Two circuit boards in a small drone need a carrier that also roofs the battery bay, with 0.2 mm left over a pack whose top is at z = 24.6 (datum on the floor midway between the rotors, y to the nose). The hull gives ledges at z = 24.8 between walls about 22 mm apart, 5.4 mm wide lamp pads from x = ±10.35 outward at y = −3.5, and bosses for 1.4 mm screws at (±7.2, 18.6); the lower board's underside lies at z = 26.4, with parts hanging below it, 2.1 mm holes at (±7.6, −9.7) and (7.6, 7.8), a thumb switch at (0, −20.8), an antenna's solder joint at (0, 14.9) and pin tails at (−7.6, 7.8), while the upper board, 0.6 thick, lies at z = 32.6 with 1.2 mm holes over the same three points. An 8.5 mm wide connector hangs through from y = 16.7 forward, motor leads pass at y = −27.5, two ribs of the canopy reach down to z = 25.9 from x = ±8.6 outward at y = −31.7, and 200,000 decks are made a year.

One ABS moulding, 1.1 mm thick, does the work of a roof and a set of spacers. Its underside is flat at z = 24.8, which gives the mould a plain parting.

Pads and pegs lift the lower board 0.5 mm off the plate. That is too little for the parts under it, so three windows of 14 × 9.6 mm let them hang through.

Three posts of about 2 mm pass through the lower board's holes, locate it, and carry the upper board on their shoulders. Pegs of 1.1 mm on their ends locate that one. A further pin stands right under the switch, so a thumb's push does not bend the board.

Keys at the sides straddle the lamp pads with 0.1 mm of play and fix the deck lengthwise. The front is open for the connector and, back to y = 13.4, for the antenna's joint. Screws pass through 1.6 mm holes and clamp board and deck to the hull together at the front; at the tail the canopy's ribs hold the deck down on its ledges.

The model, in build123d:

```python
"""Deck. The battery bay's roof, which carries the flight board and the video module"""

import math
from build123d import *

PLAY = 0.1  # a side, between mouldings
ROTOR_Y = 27.5
RING_TOP = 24.8
TAIL_SEAM = 25.9
LED_Y = -3.5
LED_PAD_W = 5.4
SCREW_CLEAR = 1.6
BOSS_D = 3
JACK_W = 7
SHROUD_WALL = 0.7
DECK_X, DECK_FRONT, DECK_END = 10.2, 22, -33.2
DECK_WINDOW, DECK_PITCH, DECK_MID = (14, 9.6), 11, -4.2
BOARD_Z = 26.4
BOARD_T = 0.8
BOARD_TOP = BOARD_Z + BOARD_T
BOARD_SCREW, BOARD_PEG, PEG_D = (7.2, 18.6, BOARD_TOP), (7.6, -9.7), 2
BUTTON_Y = -20.8
ANTENNA = (0, 14.9)
LINK = (-BOARD_PEG[0], 7.8)
LINK_PITCH = 1.27
LINK_POLES = 4
LINK_H = 4.4
VIDEO_Z = BOARD_TOP + LINK_H + 1
VIDEO_T = 0.6
VIDEO_PEG = 1.1
VIDEO_POSTS = [BOARD_PEG, (-BOARD_PEG[0], BOARD_PEG[1]), (-LINK[0], LINK[1])]


def outline(points, plane=Plane.XY):
    """A polygon; a third number rounds that corner."""
    if sum(a[0] * b[1] - a[1] * b[0] for a, b in zip(points, [*points[1:], points[0]])) < 0:
        points = points[::-1]
    with BuildSketch(plane) as sketch:
        Polygon(*[p[:2] for p in points], align=None)
        for p in points:
            if len(p) > 2:
                fillet(sketch.vertices().sort_by_distance((*p[:2], 0))[0], p[2])
    return sketch.sketch


def whole(half):
    """The corners of a symmetric outline from those of its right half."""
    return [*half, *[(-p[0], *p[1:]) for p in reversed(half) if p[0]]]


def pin(x, y, d, z0, z1, lean=0):
    """A round post from z0 up or down to z1."""
    plane, h = Plane((x, y, z0), z_dir=(0, 0, z1 - z0)), abs(z1 - z0)
    return Solid.make_cone(d / 2, d / 2 - h * math.tan(math.radians(lean)), h, plane) if lean else Solid.make_cylinder(d / 2, h, plane)


def pair(*shapes):
    """Features of the right side together with their mirror images."""
    return [s for shape in shapes for s in (shape, shape.mirror(Plane.YZ))]


x, y, _ = BOARD_SCREW
key, notch, gap = LED_PAD_W / 2 + PLAY, DECK_X - 2.2, JACK_W / 2 + SHROUD_WALL + 0.4
edge = [(gap, ANTENNA[1] - 1.5, 0.5), (gap, DECK_FRONT, 0.5), (DECK_X, DECK_FRONT, 1.5), (DECK_X, LED_Y + key + 2),
        (DECK_X + 0.6, LED_Y + key + 1.4), (DECK_X + 0.6, LED_Y + key), (DECK_X, LED_Y + key), (DECK_X, LED_Y - key), (DECK_X + 0.6, LED_Y - key),
        (DECK_X + 0.6, LED_Y - key - 1.4), (DECK_X, LED_Y - key - 2), (DECK_X, 2 - ROTOR_Y), (notch, 2 - ROTOR_Y, 0.5), (notch, -2 - ROTOR_Y, 0.5),
        (DECK_X, -2 - ROTOR_Y), (DECK_X, DECK_END, 0.5)]
with BuildPart() as deck:
    with BuildSketch(Plane.XY.offset(RING_TOP)):
        add(outline(whole(edge)))
        with Locations((0, DECK_MID)):
            with GridLocations(0, DECK_PITCH, 1, 3):
                RectangleRounded(*DECK_WINDOW, 1.5, mode=Mode.SUBTRACT)
        with Locations((LINK[0] + 0.6, LINK[1])):
            RectangleRounded(3, LINK_POLES * LINK_PITCH + 0.6, 0.5, mode=Mode.SUBTRACT)  # clears the link socket's tails
    extrude(amount=TAIL_SEAM - RING_TOP)
    add(pair(pin(x, y, BOSS_D + 0.4, TAIL_SEAM, BOARD_Z), pin(*BOARD_PEG, BOSS_D, RING_TOP, BOARD_Z)))
    for at in VIDEO_POSTS:
        add([pin(*at, PEG_D + 0.03, RING_TOP, VIDEO_Z, 0.5), pin(*at, VIDEO_PEG, VIDEO_Z, VIDEO_Z + VIDEO_T + 0.6)])
    chamfer(deck.edges().group_by(Axis.Z)[-1], 0.3)
    add(pin(0, BUTTON_Y, 2, RING_TOP, BOARD_Z))
    add(pair(pin(x, y, SCREW_CLEAR, RING_TOP, BOARD_Z)), mode=Mode.SUBTRACT)

result = deck.part
```
